- Encloses the brake on top of an upright wheel motor and carries the shaft encoder above it.
- Datum: the motor's end face and shaft axis.
- Motor: 76 mm across, with a centring boss of 70 mm, 2 mm high; three M3 threads on a 58 mm circle.
- Brake: 46 mm across; with its screw heads it ends 30 mm up. Its leads leave sideways and bend upward.
- Shaft: 6 mm, ends 53 mm up. The encoder must sit true to it: 30 mm body, two M3 screws 39 mm apart. Its hub needs the last 12 mm of shaft.
- Plugs of brake and thermistor, under 10 mm across, must pass up into the cap.
- Cap above: plastic, 76 mm outside, 71.2 mm bore, two opposite M3 screws 3 mm above its lower edge.
- Rain and mud outside. 80 pieces a year.

The encoder has to run true to the shaft, so the seat on the motor's boss and the face and spigot above should be true to one another. That calls for a turned part. I use 6061-T6 bar, 76 mm across like the motor.

The 70 mm bore fits the boss and leaves 12 mm round the brake, where the leads can bend. It is 32 mm deep, 2 mm above the brake's screw heads. Above it stays a 9 mm web, whose top at 41 mm gives the encoder its 12 mm of shaft. The upper 6 mm are reduced to 70.8 mm as a spigot for the cap, and the web behind gives the cap's two M3 threads their depth.

Three 3.4 mm holes run through the web, so long screws clamp the housing straight to the motor. A 12 mm hole passes the shaft and a 10 mm one the plugs. The holes off the centre are drilled in a jig.

The model, in build123d:

```python
"""Brake housing. It leaves 12 mm round the brake for the leads."""

import math
from build123d import *

CLEAR = {3: 3.4, 4: 4.5, 5: 5.5, 6: 6.6, 6.35: 7, 8: 9}  # clearance holes
PITCH = {3: 0.5, 4: 0.7, 5: 0.8, 6: 1, 8: 1.25}
LEAD_IN = 0.5
MOTOR_D = 76
MOTOR_BOSS = (70, 2)
BAND_H = 35
BAND_SPIGOT, BAND_DEPTH, BAND_PCD, BAND_SHAFT_HOLE = (70.8, 6), 32, 58, 12
LEAD_HOLE, LEAD_X = 10, -28  # the plugs of brake and thermistor pass through it into the cap
ENCODER_EARS = 19.5
CAP_SCREW_Z, CAP_TAP = BAND_SPIGOT[1] / 2, (7, 9)
ENDS = (-1, 1)


def outline(corners):
    """A flat shape through corners (x, y) or (x, y, radius)."""
    with BuildSketch() as shape:
        with BuildLine():
            Polyline(*[c[:2] for c in corners], close=True)
        make_face()
        for radius in sorted({c[2] for c in corners if len(c) == 3 and c[2]}):
            fillet([v for v in shape.vertices() if any(math.dist((v.X, v.Y), c[:2]) < 1e-4 for c in corners if c[2:] == (radius,))], radius)
    return shape.sketch


def chamfered(steps):
    """Radius and height of each corner of a turned section, from (diameter, z) or (diameter, z, chamfer)."""
    points, corners = [Vector(s[0] / 2, s[1]) for s in steps], []
    for k, step in enumerate(steps):
        sides = [points[k - 1], points[(k + 1) % len(points)]]
        corners += [points[k] + (side - points[k]).normalized() * step[2] for side in sides] if len(step) == 3 else [points[k]]
    return [(c.X, c.Y) for c in corners]


def turned(steps):
    """Half the section of a turned piece, ready to revolve about z."""
    return Plane.XZ * outline(chamfered(steps))


def ring(pcd, count, start=0):
    return [(pcd / 2 * math.cos(math.radians(start + 360 * k / count)), pcd / 2 * math.sin(math.radians(start + 360 * k / count))) for k in range(count)]


def holes(points, d):
    with BuildSketch() as pattern:
        with Locations(*points):
            Circle(d / 2)
    return pattern.sketch


def blind_tap(d, thread, hole):
    """A blind tapped hole that runs down from z = 0."""
    core = round(d - PITCH[d], 1)
    with BuildPart() as tap:
        revolve(turned([(0, 0), (d, 0), (d, -thread), (core, -thread), (core, -hole), (0, -hole - 0.3 * core)]), Axis.Z)
    return tap.part


def at(point, out, along=None):
    """A place whose z points along out."""
    return Location(Plane(origin=point, x_dir=along, z_dir=out))


BAND_SCREWS = ring(BAND_PCD, 3)


def brake_housing_steps():
    top = BAND_H + BAND_SPIGOT[1]
    return [(MOTOR_BOSS[0], 0, LEAD_IN), (MOTOR_D, 0, LEAD_IN), (MOTOR_D, BAND_H), (BAND_SPIGOT[0], BAND_H), (BAND_SPIGOT[0], top, LEAD_IN), (BAND_SHAFT_HOLE, top),
            (BAND_SHAFT_HOLE, BAND_DEPTH), (MOTOR_BOSS[0], BAND_DEPTH)]


top = BAND_H + BAND_SPIGOT[1]
with BuildPart() as housing:
    revolve(turned(brake_housing_steps()), Axis.Z)
    extrude(holes(BAND_SCREWS, CLEAR[3]), top, mode=Mode.SUBTRACT)
    extrude(holes(ring(2 * ENCODER_EARS, 2, 90), 3), top, mode=Mode.SUBTRACT)
    extrude(holes([(LEAD_X, 0)], LEAD_HOLE), top, mode=Mode.SUBTRACT)
    with Locations(*[at((0, side * BAND_SPIGOT[0] / 2, BAND_H + CAP_SCREW_Z), (0, side, 0)) for side in ENDS]):
        add(blind_tap(3, *CAP_TAP), mode=Mode.SUBTRACT)

result = housing.part
```
